A spraying drone's battery current, up to 570 A at 66.6 V, is shared out in this box. It must keep out spray and washing water and mustn't feed a fire. 2,000 a year, one per drone.

Datum: middle of the top of a frame member 66 mm long in x; z up. M4 threads at x ±26.5, y ±68.

Inside:
- a board of 101 × 86 mm, centred at x 16.5, its underside at z 9, on four M4 studs, 7 mm long, at x -29.3 and 34.8, y ±25; these also carry two copper bars and the battery socket, about 0.6 kg in all
- live parts up to z 43, except the battery socket, 24 × 76 mm at x 56, which rises through the lid to z 80, and its live blades to z 96

Cables leave at both sides through foam blocks 62.2 wide, 5 thick and 43.5 high, centred at x 2.5, y ±53. Leads pass at z 39, thin cables at z 14. A screwed lid with a 3 mm foam liner closes the top. A cover's wall stands at x 75.

An insulating, flame-retardant housing with many small features is a moulding: glass-filled nylon 6, grade V0. Walls are 3.5 mm at the foot and, from the mould's draft, 2.6 mm at the rim; the floor is 2.5 mm.

The box is 110.5 × 116 mm and 46 mm high, just over the live parts under the lid. It reaches 38.5 mm past the member in front, where the board needs the room. Four bosses rise to z 9 and take brass inserts, so the board and bars stand on metal threads.

Each foam block drops into a slot between two notched walls. The slot is 3.0 mm wide at the bottom and 3.9 mm at the top, from the mould's draft, so the 5 mm foam is squeezed all the way up.

The lid's screws enter four corner posts that stand 2 mm above the rim. They stop the lid there, and the rim presses 1 mm into its 3 mm liner. The posts are cored from below, against sink marks. Ears outside the seal take the mounting screws.

CAD program (build123d, mm):

```python
"""Power box. At each end a foam block stands between two notched walls."""

import math
from collections import defaultdict
from build123d import *

PORT_X = 26.5
SHELF_Y = 68
POLE_Y = 25
BOX_X, BOX_Y, BOX_H, BOX_WALL, BOX_FLOOR = (-39, 71.5), 58, 46, 3.5, 2.5
BOX_SCREWS = [(x, y) for x in (-33.5, 66) for y in (-52.5, 52.5)]
LINER_GAP = 2
ENTRY_X = (-28, 33)
ENTRY_POCKET = 3.6
ENTRY_Y = 53
ENTRY_SILL = 8
PDB_LIFT = 9
BAR_FEET = (-29.3, 34.8)
POLES_Y = {"plus": POLE_Y, "minus": -POLE_Y}
COVE = 1.2  # radius of the inside corners
X, Y, Z = Vector(1, 0, 0), Vector(0, 1, 0), Vector(0, 0, 1)
ACROSS = Plane((0, 0, 0), x_dir=X, z_dir=-Y)  # sketch (x, z), heights toward -y
CUT = Mode.SUBTRACT


def outline(*corners):
    """A sketch through (x, y) corners; a third number rounds that corner."""
    face = Face(Wire.make_polygon([c[:2] for c in corners]))
    if face.normal_at().Z < 0:
        face = Face(Wire.make_polygon([c[:2] for c in corners[::-1]]))
    for corner in corners:
        if corner[2:] and corner[2]:
            face = face.fillet_2d(corner[2], [face.vertices().sort_by_distance(corner[:2])[0]])
    return face


def span(x0, x1, y0, y1, r=0):
    return outline((x0, y0, r), (x1, y0, r), (x1, y1, r), (x0, y1, r))


def oblong(length, width, r=0, x=0, y=0):
    return span(x - length / 2, x + length / 2, y - width / 2, y + width / 2, r)


def disc(d, x=0, y=0):
    return Face(Wire.make_circle(d / 2, Plane((x, y, 0))))


def pad(sketch, z0, z1, draft=0, on=Plane.XY, mode=Mode.ADD):
    """Extrudes from z0 to z1, narrowing by the draft as it leaves z0."""
    way = on.z_dir * math.copysign(1, z1 - z0)
    faces = [on.offset(z0) * f.face() for f in (sketch if isinstance(sketch, list) else [sketch])]
    return extrude([-f if draft and f.normal_at().dot(way) > 0 else f for f in faces], amount=abs(z1 - z0), dir=way, taper=draft, mode=mode)


def spin(*profile, at=(0, 0, 0), mode=Mode.ADD):
    """Revolves an (r, z) profile about an upright axis."""
    return revolve(Pos(at) * (ACROSS * outline(*profile)), Axis(at, Z), mode=mode)


def rod(start, way, d, length, d_end=None):
    plane = Plane(Vector(start), z_dir=Vector(way))
    return Solid.make_cylinder(d / 2, length, plane) if d_end is None else Solid.make_cone(d / 2, d_end / 2, length, plane)


def inside_corners(piece):
    """The edges at which two faces meet in a notch."""
    meeting, corners = defaultdict(list), ShapeList()
    for face in piece.faces():
        for edge in face.edges():
            meeting[edge].append(face)
    for edge, faces in meeting.items():
        a, b = (face.normal_at(edge @ 0.5) for face in (faces[0], faces[-1]))
        if a.get_angle(b) > 20 and a.cross(b).dot(edge % 0.5) < 0:
            corners.append(edge)
    return corners


SHELF_SCREWS = [(x, y) for x in (-PORT_X, PORT_X) for y in (-SHELF_Y, SHELF_Y)]
PDB_FEET = [(x, y) for y in POLES_Y.values() for x in BAR_FEET]


def box_plan(grow=0):
    return span(BOX_X[0] - grow, BOX_X[1] + grow, -BOX_Y - grow, BOX_Y + grow, 5 + grow)


(x0, x1), ends = ENTRY_X, (-ENTRY_Y, ENTRY_Y)
with BuildPart() as box:
    pad(box_plan(), 0, BOX_H, 0.6)
    pad([oblong(12, 18, 4, x, y - math.copysign(3, y)) for x, y in SHELF_SCREWS], 0, BOX_FLOOR, 1)
    ribs = [span(BOX_X[0], x1 + 3, y - 4.8, y + 4.8, 1) for y in ends] + [oblong(10, 10, 4, x + 0.6, y + math.copysign(0.6, y)) for x, y in BOX_SCREWS[2:]]
    pad((box_plan(-BOX_WALL) - ribs).face(), BOX_FLOOR, BOX_H, -0.6, mode=CUT)
    pad([span(x0 + 3.5, x1 - 3.5, y - 7, y + 7) for y in ends], ENTRY_SILL, BOX_H, -0.6, mode=CUT)
    fillet(inside_corners(box.part), COVE)
    pockets = pad([span(x0, x1, y - ENTRY_POCKET / 2 + 0.3, y + ENTRY_POCKET / 2 - 0.3) for y in ends], BOX_FLOOR, BOX_H + 1, -0.6, mode=Mode.PRIVATE)
    add([pocket.fillet(COVE / 2, pocket.edges().filter_by(lambda edge: edge.center().Z < BOX_H)) for pocket in pockets.solids()], mode=CUT)
    for x, y in PDB_FEET:
        spin((0, 1), (6, 1), (6, BOX_FLOOR), (4.75, BOX_FLOOR, COVE / 2), (4.65, PDB_LIFT), (0, PDB_LIFT), at=(x, y, 0))
    pad([disc(6, x, y) for x, y in BOX_SCREWS], BOX_H, BOX_H + LINER_GAP, 2)  # the lid is screwed down on these
    add([rod((x, y, BOX_H + LINER_GAP), -Z, 2.45, 12, 2.25) for x, y in BOX_SCREWS], mode=CUT)
    add([rod((x, y, 0), Z, 5.6, BOX_H + LINER_GAP - 12, 4.6) for x, y in BOX_SCREWS], mode=CUT)  # the corners are cored from below
    pad([disc(5, x, y) for x, y in PDB_FEET], BOX_FLOOR, PDB_LIFT, mode=CUT)
    pad([disc(4.5, x, y) for x, y in SHELF_SCREWS], 0, BOX_FLOOR, mode=CUT)

result = box.part
```
